We need the removable half of a handlebar clamp for a motorcycle brake pump, 20,000 a year.

Take the handlebar's axis as datum. The bar is 22.2 mm across and may not be drilled, so it is held by friction. The pump body's joint face lies in the plane of that axis and carries two M6 threads, 14 mm deep, 16 mm either side of it. The bolts are M6 x 25 button heads, 10.5 mm across, tightened to 8 N m, which is about 6.7 kN each. The body's half of the seat is 22 mm wide, and there is 25 mm of free bar.

The rider's pull tries to turn the clamp round the bar with about 2.4 N m and to tip it along the bar with 22 N m; knocks add more. The fitter must be able to see which bolt to tighten first. Expect rain, salt and spilt brake fluid.

The cap has to squeeze the bar, not just close round it. One foot therefore sits flush on the body and is tightened first. The other is cut back by 1.2 mm, so its bolt always pulls on the bar. A raised arrow, 0.6 mm high, points to the foot that closes.

Die casting in A380 gives seat, holes and arrow in one shot, and baked epoxy paint protects it, as brake fluid strips common paints. The mould opens along the bolts, so the sides have 2 degrees of draft and the holes taper from 7.5 to 6.6 mm.

The ring is 22 mm wide against tipping and 6.4 mm thick. Each bolt stands on a solid boss 14.2 mm high, because a counterbore would notch the ring where it bends. That leaves 25 - 14.2 = 10.8 mm of bolt in the body. The fillets beside the bosses are estimated at 155 MPa, close to yield, so 8 N m is the limit and needs a test.

The part in FreeCAD (millimetres):

```python
"""Clamp cap."""

import math

import FreeCAD as App
import Part
from FreeCAD import Vector

DRAFT = 2
BAR_D = 22.2
CLAMP_W = 22
BOLT_PITCH = 32
BOLT_BOSS_R = 7
CAP_R, CAP_BOSS_H, CAP_GAP = 17.5, 14.2, 1.2
ARROW_L, ARROW_W, ARROW_H = 7, 6, 0.6
BOLTS = [Vector(side * BOLT_PITCH / 2, 0, 0) for side in (-1, 1)]


def on_boss_root(edge):
    """Whether the edge is where a bolt's boss meets the ring."""
    p = edge.valueAt(edge.getParameterByLength(edge.Length / 2))
    return p.z > 1 and abs(p.y) < BOLT_BOSS_R + 1 and abs(math.hypot(p.x, p.z) - CAP_R) < 0.01


# the cylinder's seam is turned down, clear of the cap
ring = Part.makeCylinder(CAP_R, 2 * CLAMP_W, Vector(0, -CLAMP_W, 0), Vector(0, 1, 0))
ring = ring.rotated(Vector(0, 0, 0), Vector(0, 1, 0), 90)
top = CAP_R + 1
foot_y = CLAMP_W / 2
top_y = foot_y - top * math.tan(math.radians(DRAFT))
profile = Part.makePolygon([
    Vector(-30, -foot_y, 0),
    Vector(-30, foot_y, 0),
    Vector(-30, top_y, top),
    Vector(-30, -top_y, top),
    Vector(-30, -foot_y, 0),
])
cap = ring.common(Part.Face(profile).extrude(Vector(60, 0, 0)))
cap = cap.makeFillet(1, [e for e in cap.Edges if not isinstance(e.Curve, Part.Line)])

# solid to the bolt's head, so that no counterbore notches the ring
lug = Part.makeCone(BOLT_BOSS_R + 0.2, BOLT_BOSS_R - 0.3, CAP_BOSS_H)
lug = lug.makeFillet(0.8, [e for e in lug.Edges if e.CenterOfMass.z > CAP_BOSS_H - 0.01])
cap = cap.fuse([lug.translated(p) for p in BOLTS]).removeSplitter()
cap = cap.makeFillet(1.5, [e for e in cap.Edges if on_boss_root(e)])

# points to the foot that closes, which is uppermost on the handlebar
spread = 2 * math.tan(math.radians(10))
root_tip = ARROW_L / 2 + spread * math.hypot(ARROW_L, ARROW_W / 2) / (ARROW_W / 2)
root_back = -ARROW_L / 2 - spread
root_w = ARROW_W * (root_tip - root_back) / ARROW_L
arrow_top = CAP_R + ARROW_H
a, b, c = [
    Vector(root_tip, 0, arrow_top - 2),
    Vector(root_back, root_w / 2, arrow_top - 2),
    Vector(root_back, -root_w / 2, arrow_top - 2),
]
d, e, f = [
    Vector(ARROW_L / 2, 0, arrow_top),
    Vector(-ARROW_L / 2, ARROW_W / 2, arrow_top),
    Vector(-ARROW_L / 2, -ARROW_W / 2, arrow_top),
]
outlines = [(a, c, b), (d, e, f), (a, b, e, d), (b, c, f, e), (c, a, d, f)]
arrow_faces = [Part.Face(Part.makePolygon([*pts, pts[0]])) for pts in outlines]
arrow = Part.Solid(Part.Shell(arrow_faces))
cap = cap.fuse(arrow)

bar = Part.makeCylinder(BAR_D / 2, 2 * CLAMP_W, Vector(0, -CLAMP_W, 0), Vector(0, 1, 0))
# the joint at -X, behind the arrow, stays open, so that its bolt squeezes the bar
gap = Part.makeBox(30, 2 * CLAMP_W, 5, Vector(-30, -CLAMP_W, CAP_GAP - 5))
cap = cap.cut(bar).cut(gap)

bolt_hole = Part.makeCone(3.75, 3.3, CAP_BOSS_H)
result = cap.cut([bolt_hole.translated(p) for p in BOLTS])
Part.show(result)
```
